Under the rear end of an aircraft's equipment hatch, a small bridge between two side plates 88 mm apart has to carry the hatch's M3 press nut, a safety switch and the servo that releases a parachute. From the hatch screw as datum, on the centreline, the side plates have slots of 13.6 x 1.6 mm centred 6 mm aft; the switch has an M6 bush 1 mm aft and 30 mm to the right, with a 13.2 x 12.2 mm case below; the servo's case, 12.2 x 22.8 mm, hangs through the bridge 15 mm aft, centred 5.3 mm to the left, on M2 posts 8.6 mm right and 19.2 mm left. The parachute's tray begins 30 mm aft, the servo's peak torque is 0.18 N m, and 1,000 bridges are needed a year.

All three items hang from one level, so a single flat plate carries them. It is routed from 1.5 mm phenolic laminate, 34 mm long and 88 mm wide, and ends 2 mm short of the parachute's tray. One 12 mm tab on each side enters the side plates and is bonded there.

The servo's window is 14.7 x 23.4 mm, which leaves its case free all round, so that only the two posts hold it. They stand 27.8 mm apart, so the peak torque puts 180 / 27.8 = 6.5 N on each, little for 2.1 mm holes in this plate.

The switch has a 6.2 mm hole and is clamped by its own nut. The hatch's press nut sits in a 4.2 mm hole, 6 mm from the front edge. Two more windows are cut beside the servo.

CAD program (build123d, mm):

```python
"""Top plate. It carries the release servo, the safety switch and the avionics hatch's rear nut.

x runs aft, y to the right and z up from the plate's underside; the hatch screw, the brief's datum, lies at x = 435, y = 0."""

from types import SimpleNamespace
from build123d import *

SUBTRACT = Mode.SUBTRACT
BAY_HALF = 45.5  # half the width over the side plates' outer faces
AVIONICS_SCREWS = (337, 435)
PLATE_T, SLOT_W, RELIEF_D, WINDOW_R, TAB, TAB_CHAMFER = 1.5, 1.6, 2.2, 4, 12, 0.5
INNER_HALF = BAY_HALF - PLATE_T
PRESS_NUT_HOLE = 4.2
BRIDLE_EYE = 12
BRIDLE_FILLET = 3
RELEASE = SimpleNamespace(x=450, z=153, length=22.8, width=12.2, ears=32.3, holes=27.8, up=6.8, down=15.9, axis=6.1, collar=11.6, collar_h=4, spline=4.8, arm=23, turn=80,
                          teeth=21, tooth_h=0.3, spline_l=3, screw=2, thread=4.3, flats=3.5)
TOP_PLATE, TOP_PLATE_TAB = (429, 463), 441  # x from, x to
SWITCH = SimpleNamespace(x=436, y=30, case=(13.2, 12.2, 9.7), lugs=4.2, d=6, pitch=0.75, bush=9, pivot=6.9, lever=11.1, throw=25, well=14)  # safety switch


def tabbed(outline, tabs):
    """The outline with tabs (x, y, length) that stand out from its edges by one plate, their corners led in; it runs anticlockwise."""
    points = []
    for a, b in zip(outline, outline[1:] + outline[:1]):
        a, b = Vector(a), Vector(b)
        way = (b - a).normalized()
        out = Vector(way.Y, -way.X) * PLATE_T
        points.append(a)
        here = [((Vector(x, y) - a).dot(way), length) for x, y, length in tabs if abs((Vector(x, y) - a).dot(out)) < 1e-6]
        for at, length in sorted(t for t in here if 0 < t[0] < (b - a).length):
            start, end = a + way * (at - length / 2), a + way * (at + length / 2)
            rise, lead = out * (1 - TAB_CHAMFER / PLATE_T), way * TAB_CHAMFER
            points += [start, start + rise, start + out + lead, end + out - lead, end + rise, end]
    return points


def plate(outline, tabs=(), slots=(), windows=(), holes=(), eyes=()):
    """outline: corners, or width, height, radius; slots: x, y, tab length, angle, and a width if the tab slants; windows: x, y, length, height, and a radius if it must be small;
    holes: x, y, diameter; eyes: x, y of eyes that stand on the top edge; this plate has none."""
    with BuildPart() as piece:
        with BuildSketch():
            if isinstance(outline, tuple):
                RectangleRounded(*outline)
            else:
                points = tabbed(outline, tabs)
                Polygon(*[(p.X, p.Y) for p in points], align=None)
                for a, b, c in zip(points[-1:] + points, points, points[1:] + points[:1]):
                    into, on = (b - a).normalized(), (c - b).normalized()
                    if into.cross(on).Z < -0.9:
                        with Locations(b + (on - into).normalized() * (RELIEF_D / 2 - 0.2)):
                            Circle(RELIEF_D / 2, mode=SUBTRACT)
            for x, y in eyes:
                edge = max(p.Y for p in points)
                with Locations((x, edge)):
                    SlotCenterToCenter(2 * (y - edge), BRIDLE_EYE, 90)
                fillet([vertices().sort_by_distance((x + way * BRIDLE_EYE / 2, edge))[0] for way in (1, -1)], BRIDLE_FILLET)
            for x, y, length, angle, *wide in slots:
                with Locations((x, y)):
                    SlotOverall(length + max([SLOT_W, *wide]), max([SLOT_W, *wide]), rotation=angle, mode=SUBTRACT)
            for x, y, length, height, *radius in windows:
                with Locations((x, y)):
                    RectangleRounded(length, height, max(min(*radius, WINDOW_R, length / 4, height / 4), RELIEF_D / 2), mode=SUBTRACT)
            for x, y, d in holes:
                with Locations((x, y)):
                    Circle(d / 2, mode=SUBTRACT)
        extrude(amount=PLATE_T)
    return piece.part


def spanning(x0, x1, half, tabs, length=TAB):
    """Outline and tabs of a plate between two others."""
    return [(x0, -half), (x1, -half), (x1, half), (x0, half)], [(x, y, length) for x in tabs for y in (-half, half)]


def release_screws():
    """The servo stands across the body."""
    return [(RELEASE.x, RELEASE.axis - RELEASE.length / 2 + way * RELEASE.holes / 2) for way in (1, -1)]


windows = [(RELEASE.x, RELEASE.axis - RELEASE.length / 2, RELEASE.width + 2.5, RELEASE.length + 0.6, RELIEF_D / 2), (446, -32, 22, 12), (453, 28, 11, 22)]
holes = [*((x, y, 2.1) for x, y in release_screws()), (AVIONICS_SCREWS[1], 0, PRESS_NUT_HOLE), (SWITCH.x, SWITCH.y, SWITCH.d + 0.2)]

result = plate(*spanning(*TOP_PLATE, INNER_HALF, [TOP_PLATE_TAB]), (), windows, holes)
```
